The four walls of a laboratory oven's vacuum chamber, 229 mm square inside and 305 deep, are made of two of these parts, the second turned by 180 degrees about the centre line; 1000 are needed a year. A plate 233 square closes the rear, a stiffening flange surrounds the walls 20 behind the front edge, a front frame leaves an opening 243 square, and a silicone gasket, whose groove has 0.7 mm corner radii, straddles the front edge and seals there; a tube of 9.53 enters through the side wall, 97 below the centre line and 285 behind the front edge. The walls carry full vacuum, 0.1 MPa, and 150 N on the floor at settings up to 210 °C, are heated from outside, and meet solvent vapour and alcohol.

Vacuum on a flat wall sets the thickness. A strip held at both corners sees 0.1 x 233² / (2 x 4²) = 170 MPa in 4 mm sheet, and about 300 in 3 mm. Stainless 304 stands the vapours and yields at about 205 MPa cold. At 200 °C it yields at about 145, so the chamber must be tested hot, though back and flange take part of the load. The sheet is laser cut and bent on a press brake, which can't close a tube. Hence two halves: each has a floor 208.5 mm wide, a side wall and a 28.5 mm return. That puts the welded seams 90 mm from the centre line, where bending is about 40% of that at the corner. The inside radius is 10 mm. The 9.6 mm port hole lies under 3 mm from a bend and is drilled after bending, or it would be pulled out of round. The front edge is ground flat after welding and rounded by 0.7 mm to suit the gasket.

The model, in build123d:

```python
"""Chamber half. x to the right and z up from the centre line, y rearward from the front frame's face; the front edge, or lip, is at y = -13."""

from functools import cache
from build123d import *

X, Y, Z = Vector(1, 0, 0), Vector(0, 1, 0), Vector(0, 0, 1)
ROOM, ROOM_DEPTH = 229, 305
WALL, WALL_R, WELD_X = 4, 10, 90
SHELL = ROOM + 2 * WALL
LIP_Y, LIP_R = -13, 0.7
BACK_Y = LIP_Y + ROOM_DEPTH
PORT_Y, PORT_DROP = 272, 97
PORT_HOLE = 9.6


def place(origin, z_dir, x_dir=None):
    return Location(Plane(origin=origin, x_dir=x_dir or (Y if abs(z_dir.X) > 0.5 else X), z_dir=z_dir))


def drill(points, way, d, depth):
    with Locations(*[place(p, way) for p in points]):
        Cylinder(d / 2, depth, align=(Align.CENTER, Align.CENTER, Align.MIN), mode=Mode.SUBTRACT)


def outline(*corners):
    """A face through corners (u, v), or (u, v, radius) where one is rounded."""
    turning = sum(a[0] * b[1] - b[0] * a[1] for a, b in zip(corners, corners[1:] + corners[:1]))
    with BuildSketch() as face:
        Polygon(*[c[:2] for c in (corners if turning > 0 else corners[::-1])], align=None)
        for u, v, radius in (c for c in corners if len(c) == 3):
            fillet(face.vertices().sort_by_distance((u, v, 0))[0], radius)
    return face.sketch


def folded(corners, t, r=None):
    """The section of a sheet with square bends. The metal lies to the left of the corners."""
    r = r or t
    points = [Vector(*c) for c in corners]
    lefts = [Z.cross(b - a).normalized() * t for a, b in zip(points, points[1:])]
    near, far = [], []
    for p, before, after in zip(points, [Vector(), *lefts], [*lefts, Vector()]):
        q, turn = p + before + after, before.cross(after).Z
        near.append((p.X, p.Y, r + t * (turn > 0)) if turn else (p.X, p.Y))
        far.append((q.X, q.Y, r + t * (turn < 0)) if turn else (q.X, q.Y))
    return outline(*near, *far[::-1])


def chamber_wall(front):
    """A half as it is bent, from y = front to the back."""
    edge = SHELL / 2
    with BuildPart() as wall:
        extrude(Plane.XZ.offset(-front) * folded([(-WELD_X, -edge), (edge, -edge), (edge, edge), (WELD_X, edge)], WALL, WALL_R), BACK_Y - front, dir=Y)
    return wall.part


@cache
def make_chamber_half():
    """Floor and right wall, about the chamber's axis. Turned over it is roof and left wall, so that the ports lie across from each other.
    The lip is ground flat across both seams once they are welded, and its edges are rounded.
    Each seam lies beside a corner, and is ground flush outside. There are two, as the brake can't close a tube"""
    with BuildPart() as half:
        add(chamber_wall(LIP_Y))
        fillet(half.edges().group_by(Axis.Y)[0].filter_by(lambda edge: edge.length > 2 * WALL), LIP_R)
        drill([(SHELL / 2, PORT_Y, -PORT_DROP)], -X, PORT_HOLE, WALL)
    return half.part


result = make_chamber_half()
```
